An ion source forms its discharge inside this electrode, in vacuum. Heights are from its underside.

- Beam 40 mm wide, half-angle at least 40°.
- Up to 300 V, 5 A and 500 W; about 1,000 °C, in argon, oxygen or nitrogen plasma.
- Must not divert the magnetic field.
- Sits between two 304 stainless plates: one at 0 to 2 mm, bore 34.3 mm; one at 9 to 12 mm, bore 42.3 mm. M3 screws clamp them at radius 24.3 mm, 90, 210 and 330°.
- Earthed screw heads on 7 mm washers and 9 mm bushes reach 6.2 mm up at radius 23.6 mm, 30, 150 and 270°; a live M3 nut at 60°. Keep 0.9 mm from earth; their key comes from above.
- An earthed wall of 58 mm bore surrounds the part, and an earthed plate lies 1.3 mm above its top.
- Gas rises through six 4 mm holes at radius 14 mm, 2 mm below; ions falling straight down must miss them.
- 150 a year.

The part must shape the beam, carry current while very hot and clear earthed screws. Molybdenum would stand more heat but oxidises in hot oxygen. 304 scales too: in air it is good for about 870 °C when heated and cooled by turns, so at full power in oxygen the anode will flake in time and must then be replaced. 304 is non-magnetic and grows like the two plates. It is turned, then milled and drilled.

- **Cone:** it opens from 23 to 40 mm over 5.5 mm, about 57° from the axis against the beam's 40°.
- **Throat:** its 11.5 mm radius ends inside the gas holes, which begin at 12 mm, so falling ions miss them.
- **Plenum:** 32 mm across and 4 mm high, it just spans the gas holes and turns their jets into the throat.
- **Seats:** a 34 mm foot and a 42 mm crown centre the plates with 0.15 mm play a side. The body between is solid at the clamp screws, which squeeze one column of like metal.
- **Bays:** four 10.5 mm slots clear the screw heads and nut, with 1.75 mm around the washers, and open upward for the key.

The model, in OpenSCAD:

```openscad
// Anode. Solid between its supports, so that the clamp screws squeeze one column of like metal.

$fn = 96;

CLEAR = 3.4;  // M3
ANODE_MOUTH = 40;
THROAT_D = 23;
CONE_H = 5.5;
ANODE_H = 12;
FOOT_D = 34;
CROWN_D = 42;
PLENUM_D = 32;  // gathers the gas jets into the throat
PLENUM_H = 4;
STACK_D = 55;
STACK_R = 23.6;
STACK_ANGLES = [30, 150, 270];
PIN_ANGLE = 60;
CLAMP_R = 24.3;
CLAMP_ANGLES = [90, 210, 330];
BAY_W = 10.5;  // for the earthed screw heads and the live nut
BAY_H = 9.3;
BAY_ANGLES = concat(STACK_ANGLES, [PIN_ANGLE]);
OUTER_T = 3;
INNER_T = 2;
eps = 0.01;

module around(r, angles) {
    for (angle = angles)
        rotate(angle) translate([r, 0, 0]) children();
}

// Slots from the rim in, their round ends centred on radius r.
module notches(r, angles, width, height) {
    translate([0, 0, -eps])
        linear_extrude(height + eps)
            for (angle = angles)
                hull() {
                    around(r, [angle]) circle(d = width);
                    around(STACK_D / 2, [angle]) circle(d = width);
                }
}

module body() {
    rotate_extrude()
        polygon([
            // outside, from the foot up to the crown
            [PLENUM_D / 2, 0],
            [FOOT_D / 2, 0],
            [FOOT_D / 2, INNER_T],
            [STACK_D / 2, INNER_T],
            [STACK_D / 2, ANODE_H - OUTER_T],
            [CROWN_D / 2, ANODE_H - OUTER_T],
            [CROWN_D / 2, ANODE_H],
            // bore, from the mouth down to the plenum
            [ANODE_MOUTH / 2, ANODE_H],
            [THROAT_D / 2, ANODE_H - CONE_H],
            [THROAT_D / 2, PLENUM_H],
            [PLENUM_D / 2, PLENUM_H]
        ]);
}

module anode() {
    difference() {
        body();
        notches(STACK_R, BAY_ANGLES, BAY_W, BAY_H);
        around(CLAMP_R, CLAMP_ANGLES)
            translate([0, 0, -eps])
                cylinder(d = CLEAR, h = ANODE_H + 2 * eps);
    }
}

anode();
```
